Under an open tray, a delivery cart has a battery hatch that spilt drinks or cleaning water must not enter. This part seals the hatch's lid. All positions are from the hatch's centre, in mm.

- The hatch opening is 266 x 166 with 18 radii. The flat land round it reaches out to 308 x 208.
- The lid is a flat 2 mm aluminium plate, 304 x 204 with 20 radii.
- Eight round pads, 9 in diameter, stand 2.1 above the land and stop the lid there. They are at (±143, ±45) and (±70, ±93), and M4 screws pass through them, each with a nylon sealing washer under its head.
- The lid comes off whenever the battery is changed, and the seal must stay in place on the land.
- Splashes and standing water a few millimetres deep, no pressure; indoor temperatures.
- Yearly need: 500.

With the lid stopped 2.1 mm above the land, the seal's thickness decides its squeeze. Closed-cell foam 3 mm thick is pressed to 70%, which closes small unevenness without much force on a 2 mm lid. Solid rubber would push back harder and bow the lid between screws.

The outline follows the lid, 304 x 204. The opening is 268 x 168, so the foam stays 1 mm back from the hatch's edge and can't hang into the battery's way. That leaves a band 18 mm wide, with the pads along its middle. Holes of 10 mm clear the 9 mm pads and leave 4 mm of foam on either side, so water has no short way past a screw.

The pads keep the foam from sliding, but nothing in its shape holds it down when the lid is lifted, and foam that has long been pressed tends to cling to the lid. It is therefore cut from sheet with a self-adhesive back on one face, of acrylic adhesive, which stands water, and is stuck to the clean land with that face. The upper face stays bare, so that the lid comes away from it.

It is a flat shape, cut in one stroke from sheet with a steel-rule die, which is cheap enough for 500 a year. The longest span between screws is 140 mm; that is where I would look for leaks first.

The part in build123d (millimetres):

```python
"""Lid gasket. Its underside, at z = 0, is self-adhesive and sticks to the land."""

from math import radians, sin, tan
from build123d import *

SIDES = (1, -1)
BAY = (266, 166, 18)
BAY_LID = (304, 204, 20)
BAY_SCREWS = ((286, 90), (140, 186))
GASKET_W = 18
GASKET_T = 3
BAY_PAD = 9


def outline(points):
    """A flat face through corners (x, y) or (x, y, radius)."""
    spans = []
    for before, corner, after in zip(points[-1:] + points[:-1], points, points[1:] + points[:1]):
        tip, radius = Vector(corner[:2]), corner[2] if len(corner) > 2 else 0
        back, on = (Vector(before[:2]) - tip).normalized(), (Vector(after[:2]) - tip).normalized()
        half = radians(back.get_angle(on)) / 2
        spans.append((tip + back * radius / tan(half), tip + (back + on).normalized() * radius * (1 / sin(half) - 1), tip + on * radius / tan(half)) if radius else (tip,))
    edges = []
    for span, following in zip(spans, spans[1:] + spans[:1]):
        if len(span) > 1:
            edges.append(Edge.make_three_point_arc(*span))
        if (following[0] - span[-1]).length > 1e-6:
            edges.append(Edge.make_line(span[-1], following[0]))
    face = Face(Wire(edges))
    return face if face.normal_at().Z > 0 else -face


def oblong(width, length, radius, x=0, y=0):
    return outline([(x + a * width / 2, y + b * length / 2, radius) for a, b in ((1, 1), (-1, 1), (-1, -1), (1, -1))])


def disc(diameter, x=0, y=0):
    return Pos(x, y) * Face(Wire.make_circle(diameter / 2))


def grid(pitch_x, pitch_y, x=0, y=0):
    return [(x + a * pitch_x / 2, y + b * pitch_y / 2) for b in SIDES for a in SIDES]


def holes(diameter, spots, plane=Plane.XY):
    return [plane * disc(diameter, *spot) for spot in spots]


BAY_SEATS = [spot for pitches in BAY_SCREWS for spot in grid(*pitches)]
GASKET_OPENING = (BAY_LID[0] - 2 * GASKET_W, BAY_LID[1] - 2 * GASKET_W, BAY[2])

with BuildPart() as gasket:
    extrude(oblong(*BAY_LID), amount=GASKET_T)
    extrude([oblong(*GASKET_OPENING), *holes(BAY_PAD + 1, BAY_SEATS)], amount=GASKET_T, mode=Mode.SUBTRACT)

result = gasket.part
```
